- Needed: 12,000 a year, two for each drone.
- Job: hold an ultrasonic transducer in the drone's chin, keep its vibration apart from the shell, and close the gap round it against drizzle.
- Transducer: a plain aluminium cylinder, 14.0 mm across and 11 mm long, with a board behind it.
- Shell: a round hole of 16.1 mm in a wall about 1.6 mm thick. The transducer's front lies nearly flush with the outside.
- The second transducer sits 24 mm away, centre to centre.
- The part goes in from inside the shell and must not be pushed out through the hole.
- No glue, so that the sensor can be changed.

The gap between transducer and hole is 1.05 mm all round. A soft silicone sleeve with a 1.2 mm wall fills it with a squeeze of about 0.15 mm, enough to grip and close without glue.

The bore is 13.8 mm, so the ring stretches slightly onto the 14 mm cylinder and stays there during assembly. The outside is 16.2 mm over the first 2.3 mm, enough to pass through the wall.

Behind that, a flange of 18.4 mm is too large for the hole and stops the ring from passing through. Between the two rings 5.6 mm remains free. The whole ring is 4 mm long, well short of the board.

It is compression moulded, with the mould parted at the flange, so no parting line runs along the sealing face.

The part in OpenSCAD (millimetres):

```openscad
// Sonar ring.

$fn = 96;

SONAR_D = 14;

rotate_extrude()
    polygon([
        [SONAR_D / 2 - 0.1, 0],
        [SONAR_D / 2 + 1.1, 0],
        [SONAR_D / 2 + 1.1, 2.3],
        [SONAR_D / 2 + 2.2, 2.3],
        [SONAR_D / 2 + 2.2, 4],
        [SONAR_D / 2 - 0.1, 4]
    ]);
```
